A round lamp base needs a closed underside that also carries its ballast and feet. Heights are from the floor; x and y from the centre.

- Base shell: opening 284.7 mm across at its rim, 2 mm up, narrowing 1° a side. Six bosses with 3.3 mm pilot holes for 4.2 mm tapping screws end at 34 mm, at 129 mm radius, the first on the x axis.
- The shell's trough hangs down to 13 mm within 23.5 mm of the y axis.
- Ballast: two steel plates, 80 x 160 x 5 mm with 10 mm corner radii, 0.5 kg each, centred at x ±67, y -8 mm. Each has two 5 mm holes, 110 mm apart along y.
- Six 20 mm feet, 2 mm thick, at 129 mm radius, midway between the screws.
- Load: 24 N of lamp on the feet, and the plates' knocks in transport.
- Quantity: 50,000 a year.

The plates' knocks matter more here than the 24 N on the feet. I mould the cover in ABS as a 283 mm disc, 2.5 mm thick. Ribs 6 mm high stiffen it: three run right across over the feet, and six join the screw posts in a hexagon. They end at 10.5 mm, clear of the trough at 13 mm.

The posts rise to the bosses at 34 mm. They are hollow from below, so a 16 mm screw reaches through a 2.5 mm end instead of the whole height.

Each plate lies on ribs and two screw posts at 13.5 mm, inside a fence as high as its top. The fence leaves 0.2 mm a side, while a 4.2 mm screw has 0.4 mm in its 5 mm hole. A plate that shifts therefore meets the fence before it loads the screws sideways.

CAD program (CadQuery, mm):

```python
"""Bottom cover."""

from math import cos, radians, sin, tan
import cadquery as cq

WALL, RIB = 2.5, 1.5
PILOT = {2.2: 1.7, 2.9: 2.3, 4.2: 3.3}  # cored holes for tapping screws
CLEAR = {2.2: 2.5, 2.9: 3.5, 4: 4.2, 4.2: 5, 5: 5.2, 6: 6.3}  # holes that screws pass through
BASE_D = 288
RIM_Z = 2
COVER_D, COVER_RIB = BASE_D - 2 * WALL, 6
WELL_R, WELLS, WELL_Z = 129, 6, 34  # cover screws, with the feet between them
BALLAST, BALLAST_X, BALLAST_Y, BALLAST_Z = (80, 160, 5), 67, -8, 13.5
BALLAST_PITCH = 110
BALLAST_CORNER = 10


def slope(angle):
    return tan(radians(angle))


def cone(d, z0, z1, angle, at=((0, 0),)):
    """A round feature, d across at z0, that narrows by the draft angle toward z1."""
    h = abs(z1 - z0)
    solid = cq.Solid.makeCone(
        d / 2, d / 2 - h * slope(angle), h, cq.Vector(0, 0, z0), cq.Vector(0, 0, z1 - z0)
    )
    return cq.Workplane("XY").pushPoints(list(at)).eachpoint(lambda loc: solid.moved(loc))


def pad(size, z0, z1, angle, r=0):
    """A drafted rectangular feature with corner radius r."""
    outline = cq.Sketch().rect(*size)
    if r:
        outline = outline.vertices().fillet(r).reset()
    on = cq.Plane(origin=(0, 0, z0), xDir=(1, 0, 0), normal=(0, 0, z1 - z0))
    return cq.Workplane(on).placeSketch(outline).extrude(abs(z1 - z0), taper=angle)


def ballast_holes():
    return [(side * BALLAST_X, BALLAST_Y + end * BALLAST_PITCH / 2) for side in (1, -1) for end in (1, -1)]


def ballast_cradle(floor):
    top = BALLAST_Z + BALLAST[2]
    cradle = (
        pad([s + 2 * RIB + 0.7 for s in BALLAST[:2]], floor, top, 0.5, r=BALLAST_CORNER + RIB)
        .cut(pad([s + 0.4 for s in BALLAST[:2]], top, floor, 0.5, r=BALLAST_CORNER))
        .union(pad((RIB, BALLAST[1] + RIB), floor, BALLAST_Z, 0.5))
    )
    cross_rib = pad((BALLAST[0] + RIB, RIB), floor, BALLAST_Z, 0.5)
    for y in (-BALLAST_PITCH / 2, 0, BALLAST_PITCH / 2):
        cradle = cradle.union(cross_rib.translate((0, y, 0)))
    return cradle


floor, top = RIM_Z + WALL, RIM_Z + WALL + COVER_RIB
cover = cone(COVER_D, RIM_Z, top, 1).cut(cone(COVER_D - 4, top, floor, 1))

rib = pad((COVER_D - 2, RIB), floor, top, 0.5)
for i in range(WELLS // 2):
    cover = cover.union(rib.rotate((0, 0, 0), (0, 0, 1), (i + 0.5) * 360 / WELLS))

rib = pad((RIB, WELL_R), floor, top, 0.5).translate((WELL_R * cos(radians(180 / WELLS)), 0, 0))
for i in range(WELLS):
    cover = cover.union(rib.rotate((0, 0, 0), (0, 0, 1), (i + 0.5) * 360 / WELLS))

wells = [
    (WELL_R * cos(radians(i * 360 / WELLS)), WELL_R * sin(radians(i * 360 / WELLS)))
    for i in range(WELLS)
]
cover = (
    cover.union(cone(15, floor, WELL_Z, 1, wells))
    .cut(cone(11, RIM_Z, WELL_Z - WALL, 1, wells))
    .cut(
        cq.Workplane("XY", origin=(0, 0, WELL_Z - WALL))
        .pushPoints(wells)
        .circle(CLEAR[4.2] / 2)
        .extrude(WALL)
    )
)

# each ballast plate lies on ribs, in a fence that takes its knocks
cradle = ballast_cradle(floor)
for side in (1, -1):
    cover = cover.union(cradle.translate((side * BALLAST_X, BALLAST_Y, 0)))

cover = cover.union(cone(8.5, floor, BALLAST_Z, 0.5, ballast_holes())).cut(
    cone(PILOT[4.2], BALLAST_Z, floor, 0.5, ballast_holes())
)

result = cover
```
